The mop tank of a floor robot holds 200 ml, and this part closes it from below and presses the cloth. With the datum on the floor under the robot's centre and +y to the tail, its underside lies at z 3. An ABS tank shell with 1.6 mm walls is welded on top; its outline is a 154.5 radius cut off at y 52.8. The cloth has a radius of 160.5, is 304 wide, and has ears forward to y 37 outside x ±121. It hangs on tape 2.2 thick when mated: 60 by 16 at (0, 68), (±92, 68), and at radius 135 at 0° and ±36° from the tail; 19 by 8 at (±136, 45). Felt wicks, 8 across and 5 long, at (0, 86) and (±70, 86), stand 0.5 proud. 100,000 a year, always wet.

ABS welds to the ABS shell without a seal or screws. The floor is 1.6 thick and extends past the tank over the cloth's ears, so nearly the whole cloth is pressed and not just its middle.

Tape on a flat underside would hold the cloth 2.2 off. Each tape therefore lies in a recess 2.2 deep. That is more than the floor's thickness, so the floor steps up over each recess and keeps its 1.6 wall. The steps cost about 17 ml of the tank's room.

The recesses leave only 0.3 round each tape. That suits the hook half, which is glued in. The loop half is sewn to the cloth and can be out of place by 1 mm or more; at the tape's full size it would ride on the recess's edge and hold the cloth off. Recesses 1.5 wider all round would carry their walls past the floor's edge in the ears. So the cloth's designer is asked to cut its loop pieces to 57 by 13 and 16 by 5, which gives them 1.8 on every side.

A tongue 1.2 wide and 1.5 high runs just inside the shell's walls and locates them for welding. Wall and floor alone would meet flat on flat, and an ultrasonic weld without a ridge to melt is likely to leak. The floor therefore has a ridge 0.5 high, 1 wide at its foot and 0.1 at its tip, all the way round under the middle of the shell's wall, 0.8 inside the outline.

The wicks are squeezed into 7.2 mm holes with a short collar round each. Cross slots cut the collars down to the floor, so that the last water reaches the felt. Everything draws straight up or down, in a plain two-plate mould.

The model, in FreeCAD:

```python
"""Tank floor. It lies on all of the cloth but a 5 mm rim round the tail: the tapes are sunk into it, along the leading edge, in the ears and round the tail."""

import math

import FreeCAD as App
import Part
from FreeCAD import Vector

THIN = 1.6
PLAY = 0.3
SIDES = (1, -1)  # left, right


def lean(height, angle):
    return height * math.tan(math.radians(angle))


BUMPER_R = 160
TAIL_Y = 52
CLOTH_W = 304
EAR_Y = 37
EAR_X = 121.5
PLY = 1.5
TANK_R = 154.5
TANK_Z = 2 * PLY
WICKS = [(x, 86) for x in (-70, 0, 70)]
WICK_D = 8
WICK_L = 5
TAPE = (60, 16)  # the glued hook halves; the cloth's loop halves are to be 3 smaller each way
EAR_TAPE = (19, 8)
TAPE_SUNK = 2.2


def pos(x, y):
    return App.Placement(Vector(x, y, 0), App.Rotation())


def turn(angle):
    return App.Placement(Vector(0, 0, 0), App.Rotation(Vector(0, 0, 1), angle))


TAPES = [pos(x, 68) for x in (-92, 0, 92)] + [turn(a) * pos(0, 135) for a in (-36, 0, 36)]
EAR_TAPES = [pos(s * 136, 45) for s in SIDES]


def centred(w, h, z0, z1, r=0, at=(0, 0)):
    """A block from z0 to z1, with its upright edges rounded to r."""
    box = Part.makeBox(w, h, z1 - z0, Vector(at[0] - w / 2, at[1] - h / 2, z0))
    if r:
        box = box.makeFillet(r, [e for e in box.Edges if e.BoundBox.ZLength > 0.1])
    return box


def rods(points, d, z0, z1):
    return [Part.makeCylinder(d / 2, z1 - z0, Vector(x, y, z0)) for x, y in points]


def tank_plan(grow, z):
    """The tank's outline at height z, as a wire."""
    r = TANK_R + grow
    corner = 4 + grow
    cy = TAIL_Y + 0.8 + 4
    cx = math.sqrt((TANK_R - 4) ** 2 - cy**2)
    end = math.atan2(cy, cx)
    mid = (end - math.pi / 2) / 2

    def on_corner(side, angle):
        return Vector(side * (cx + corner * math.cos(angle)), cy + corner * math.sin(angle), z)

    low_left, low_right = Vector(-cx, cy - corner, z), Vector(cx, cy - corner, z)
    right, left = on_corner(1, end), on_corner(-1, end)
    return Part.Wire([
        Part.LineSegment(low_left, low_right).toShape(),
        Part.Arc(low_right, on_corner(1, mid), right).toShape(),
        Part.Arc(right, Vector(0, r, z), left).toShape(),
        Part.Arc(left, on_corner(-1, mid), low_left).toShape(),
    ])


def tank_slab(grow, z0, z1):
    return Part.Face(tank_plan(grow, z0)).extrude(Vector(0, 0, z1 - z0))


def cloth_slab(inset, r, z0, z1):
    height = z1 - z0
    y0 = EAR_Y + inset
    disc = Part.makeCylinder(r - inset, height, Vector(0, 0, z0))
    slab = disc.common(Part.makeBox(CLOTH_W - 2 * inset, BUMPER_R + 5 - y0, height, Vector(inset - CLOTH_W / 2, y0, z0)))
    tail = Part.makePolygon([
        Vector(-EAR_X - inset - 2, EAR_Y - 1, z0),
        Vector(EAR_X + inset + 2, EAR_Y - 1, z0),
        Vector(EAR_X + inset - 1, TAIL_Y + inset, z0),
        Vector(-EAR_X - inset + 1, TAIL_Y + inset, z0),
        Vector(-EAR_X - inset - 2, EAR_Y - 1, z0),
    ])
    slab = slab.cut(Part.Face(tail).extrude(Vector(0, 0, height)))
    corners = [e for e in slab.Edges if e.BoundBox.ZLength > 0.1 and abs(e.CenterOfMass.y - y0) < 0.01]
    return slab.makeFillet(6 - inset, corners)


def tape_pockets(grow, z0, z1):
    return [
        centred(w + 2 * grow, h + 2 * grow, z0, z1, 2 + grow).transformed(place.toMatrix())
        for places, (w, h) in ((TAPES, TAPE), (EAR_TAPES, EAR_TAPE))
        for place in places
    ]


top = TANK_Z + THIN
floor = cloth_slab(0.6, TANK_R + 1.6, TANK_Z, top)

# tongue that locates the weld
tongue = tank_slab(-THIN - 0.15, top, top + 1.5).cut(tank_slab(-THIN - 1.35, top, top + 1.5))

# ridge under the middle of the shell's wall, which the weld melts
slope = lean(0.5, 42)
ridge_outer = Part.makeLoft([tank_plan(0.5 - THIN / 2, top), tank_plan(0.5 - THIN / 2 - slope, top + 0.5)], True, True)
ridge_inner = Part.makeLoft([tank_plan(-0.5 - THIN / 2, top), tank_plan(-0.5 - THIN / 2 + slope, top + 0.5)], True, True)
ridge = ridge_outer.cut(ridge_inner)

bosses = tape_pockets(PLAY + THIN, top, top + TAPE_SUNK)
bosses += rods(WICKS, WICK_D + 3, top, TANK_Z + WICK_L - 1)
floor = floor.multiFuse([tongue, ridge] + bosses).removeSplitter()

cuts = tape_pockets(PLAY, TANK_Z, TANK_Z + TAPE_SUNK)
cuts += rods(WICKS, WICK_D - 0.8, TANK_Z, TANK_Z + WICK_L)
for wick in WICKS:  # slots let the last water reach the wicks
    cuts.append(centred(WICK_D + 4, 2.4, top, TANK_Z + WICK_L, at=wick))
    cuts.append(centred(2.4, WICK_D + 4, top, TANK_Z + WICK_L, at=wick))
for tool in cuts:
    floor = floor.cut(tool)

result = floor.removeSplitter()
Part.show(result)
```
